A conveyor arm tilts in a fork made of a base and two upright cheeks. Design the cheek; 160 a year are needed.

- Datum: the fork's swivel axis and the base's underside, x toward the arm's tip.
- Base: 20 mm thick, side faces 87 mm from the middle, with M10 threads at x = 72 and 134, height 10. It turns 4 mm above a fixed plate.
- Tilt axis at x = 100, height 270, in a plastic bush of 79.8 mm outside diameter.
- The arm may tilt from -15° to 50°. A 15.8 mm bar on the arm, 62 mm from the tilt axis and level with it at 0°, passes through the cheek and must be stopped there at both ends.
- A gas spring of 500 N pivots on a screw with an M8 thread at x = 200, height 30.
- Someone may pull sideways at the tip with 100 N, 2 m from the swivel axis.
- Used outdoors.

The sideways pull sizes this part. It makes 200 N m about the swivel, which the two cheeks take as about 1.1 kN each, fore and aft. At the foot of the neck, 190 mm below the tilt axis, a plate 90 mm wide and 6 mm thick sees 26 MPa. The pull also presses the arm against one cheek: 100 N on the same 190 mm bends that plate flatwise and adds 35 MPa. That makes 61 MPa, about a sixth of the yield strength of S355. I keep 6 mm in S355, as the edges of the cut-out take knocks and the spring's screw threads straight into the plate.

Everything lies in one plane, so a laser cuts it, and only the M8 hole is tapped. Paint keeps off the rust; the thread is masked, and so is the bush hole, where the bush has only 0.2 mm of play. Left and right are the same part.

Round the bush the plate becomes a disc of 148 mm with an 80 mm hole. The stops cost nothing extra: a notch in the disc's rim, open outward, lets the bar swing, and its two ends hold it at -15° and 50° with 0.3 mm of play. Between notch and bush hole 13.8 mm remain. The foot reaches forward to the spring's pivot, and two 11 mm holes take the base's bolts. Its lower edge hangs 2 mm below the base, and clears the fixed plate by 2 mm.

CAD program (FreeCAD, mm):

```python
"""Standing cheek."""

import math
import FreeCAD as App
import Part
from FreeCAD import Vector

TRUNNION_D = 75
PIVOT = (100, 270)
CHEEK_T = 6
CHEEK_R = 74
BASE_T = 20
CHEEK_BOLT_X = (72, 134)
STRUT_EYE = (200, 30)
STOP_R = 62
BAR_D = 16
FRONT_TILT = (-15, 50)
CLEAR = {3: 3.2, 5: 5.5, 6: 6.6, 8: 9, 10: 11, 12: 13, 14: 15.5, 16: 17.5}


def polar(r, angle, centre=(0, 0)):
    return centre[0] + r * math.cos(math.radians(angle)), centre[1] + r * math.sin(math.radians(angle))


def turned_by(point, angle, centre=(0, 0)):
    return polar(point[1], angle + 90, polar(point[0], angle, centre))


def outline(*corners):
    """A closed face through (x, y) or (x, y, corner radius)."""
    points = [Vector(c[0], c[1], 0) for c in corners]
    arcs = []
    ends = []
    for i, corner in enumerate(corners):
        p = points[i]
        if len(corner) == 2:
            arcs.append(None)
            ends.append((p, p))
            continue
        radius = corner[2]
        back = (points[i - 1] - p).normalize()
        ahead = (points[(i + 1) % len(points)] - p).normalize()
        half = back.getAngle(ahead) / 2
        reach = radius / math.tan(half)
        start, end = p + back * reach, p + ahead * reach
        middle = p + (back + ahead).normalize() * (radius / math.sin(half) - radius)
        arcs.append(Part.Arc(start, middle, end).toShape())
        ends.append((start, end))
    edges = []
    for i, arc in enumerate(arcs):
        if arc:
            edges.append(arc)
        edges.append(Part.LineSegment(ends[i][1], ends[(i + 1) % len(ends)][0]).toShape())
    return Part.Face(Part.Wire(edges))


def stop_notch(centre, radius, low, high, beside):
    """An arc slot that is open to the rim, with radial sides."""
    def at(along, across, angle):
        return Vector(*turned_by((along, across), angle, centre), 0)

    slant = beside * math.sqrt(0.5)
    inner = radius - beside
    low_out, high_out = at(2 * CHEEK_R, -beside, low), at(2 * CHEEK_R, beside, high)
    low_side, high_side = at(radius, -beside, low), at(radius, beside, high)
    low_in, high_in = at(inner, 0, low), at(inner, 0, high)
    edges = [
        Part.LineSegment(low_out, high_out).toShape(),
        Part.LineSegment(high_out, high_side).toShape(),
        Part.Arc(high_side, at(radius - slant, slant, high), high_in).toShape(),
        Part.Arc(high_in, at(inner, 0, (low + high) / 2), low_in).toShape(),
        Part.Arc(low_in, at(radius - slant, -slant, low), low_side).toShape(),
        Part.LineSegment(low_side, low_out).toShape(),
    ]
    return Part.Face(Part.Wire(edges))


def rounds(points, d, length):
    return [Part.makeCylinder(d / 2, length, Vector(x, y, 0)) for x, y in points]


def holes(points, d, depth=100):
    return rounds(points, d, depth)


def yoke_cheek(low, high):
    """The ends of the notch in its rim stop the arm."""
    (px, pz), (ex, ez), beside = PIVOT, STRUT_EYE, BAR_D / 2 + 0.2
    foot = outline((55, -2, 5), (ex + 16, -2, 15), (ex + 16, ez + 16, 15), (px + 45, ez + 50, 40), (px + 45, pz), (55, pz))
    cheek = foot.extrude(Vector(0, 0, CHEEK_T))
    cheek = cheek.fuse(rounds([PIVOT], 2 * CHEEK_R, CHEEK_T)[0]).removeSplitter()

    notch = stop_notch(PIVOT, STOP_R, low, high, beside)
    notch.translate(Vector(0, 0, -CHEEK_T))
    tools = [notch.extrude(Vector(0, 0, 3 * CHEEK_T))]
    tools += holes([PIVOT], TRUNNION_D + 5)
    tools += holes([(x, BASE_T / 2) for x in CHEEK_BOLT_X], CLEAR[10])
    tools += holes([STRUT_EYE], 8)
    for tool in tools:
        cheek = cheek.cut(tool)
    return cheek.removeSplitter()


result = yoke_cheek(*FRONT_TILT)
Part.show(result)
```
